**Stiffening for the lid of a gas tank**

The lid is a 4 mm stainless sheet, 486 mm square, bolted down along its left and right edges only. Six equal pieces under it carry the gas load across to the bolts.

- Bolt rows at x = ±230 mm from the lid's centre.
- The pieces run from left to right, at y = ±40, ±110 and ±200, against the lid's underside.
- They hang into the tank through its rim, whose opening is 416 mm square.
- A sealing cord runs round the opening, 217 mm from the centre. The front and rear edges have no bolts and must still press on it.
- Gas pushes the lid up with at most 0.7 bar; when the tank is pumped empty, air pushes it down with 1 bar. The most heavily loaded piece carries a strip 80 mm wide.
- 18,000 a year; inside dry SF6.

Since only two edges are bolted, the lid has to work as a row of beams from one bolt row to the other. Each rib is a stainless 304 flat bar on edge, 6 mm thick and 30 mm high, sawn to length and welded on.

Vacuum is the worst case. An 80 mm strip carries 0.1 x 80 = 8 N/mm over 460 mm, which gives 8 x 460² / 8 = 212,000 N mm. The bar alone has 900 mm³ and would see 235 MPa. Welded to the lid, with 80 mm of the sheet as its flange, it has about 1,800 mm³ and sees about 118 MPa.

The length is 410 mm. That leaves 3 mm at each end in the 416 mm opening, so the lid drops in without catching on the rim.

The ribs therefore end 25 mm short of the bolts, and there the 4 mm sheet is on its own. Under vacuum an 80 mm strip of it carries 8 x 25 x 435 / 2 = 43,500 N mm on 80 x 4² / 6 = 213 mm³, which is 204 MPa. This, not the rib, is the most stressed place: 304 yields at about 210 MPa, so the sheet stays just elastic. It would fold only at about 67,000 N mm.

The outer two ribs lie 17 mm inside the cord. They keep the front and rear edges straight, where no nut holds them down.

The part in build123d (millimetres):

```python
"""Lid rib. The origin is the middle of its free lower edge, under the lid's centre line; the face at z = 30 is welded to the lid."""

import math
from build123d import *

ORIGIN = (0, 0)
LID_RIB = (410, 6, 30)


def outline(*corners, mode=Mode.ADD):
    """A polygon in the open sketch; a corner (x, y, r) is rounded to r."""
    points, path = [Vector(c[0], c[1]) for c in corners], []
    for k, corner in enumerate(corners):
        here = points[k]
        if len(corner) < 3 or not corner[2]:
            path.append([here])
            continue
        back, on = (points[k - 1] - here).normalized(), (points[(k + 1) % len(points)] - here).normalized()
        half = math.radians(back.get_angle(on)) / 2
        leg, sag = corner[2] / math.tan(half), corner[2] / math.sin(half) - corner[2]
        path.append([here + back * leg, here + (back + on).normalized() * sag, here + on * leg])
    edges = []
    for run, following in zip(path, path[1:] + path[:1]):
        if len(run) == 3:
            edges.append(Edge.make_three_point_arc(*run))
        if (following[0] - run[-1]).length > 1e-6:
            edges.append(Edge.make_line(run[-1], following[0]))
    add(Face(Wire(edges)), mode=mode)


def holes(d, *places):
    with Locations(*(places or [ORIGIN])):
        Circle(d / 2, mode=Mode.SUBTRACT)


size = LID_RIB[:2]
thickness = LID_RIB[2]
corner = 0
hole = 0
places = ()

with BuildPart() as part:
    with BuildSketch():
        outline(*[(a * size[0] / 2, b * size[1] / 2, corner) for a, b in ((-1, -1), (1, -1), (1, 1), (-1, 1))])
        if hole:
            holes(hole, *places)
    extrude(amount=thickness)

result = part.part
```
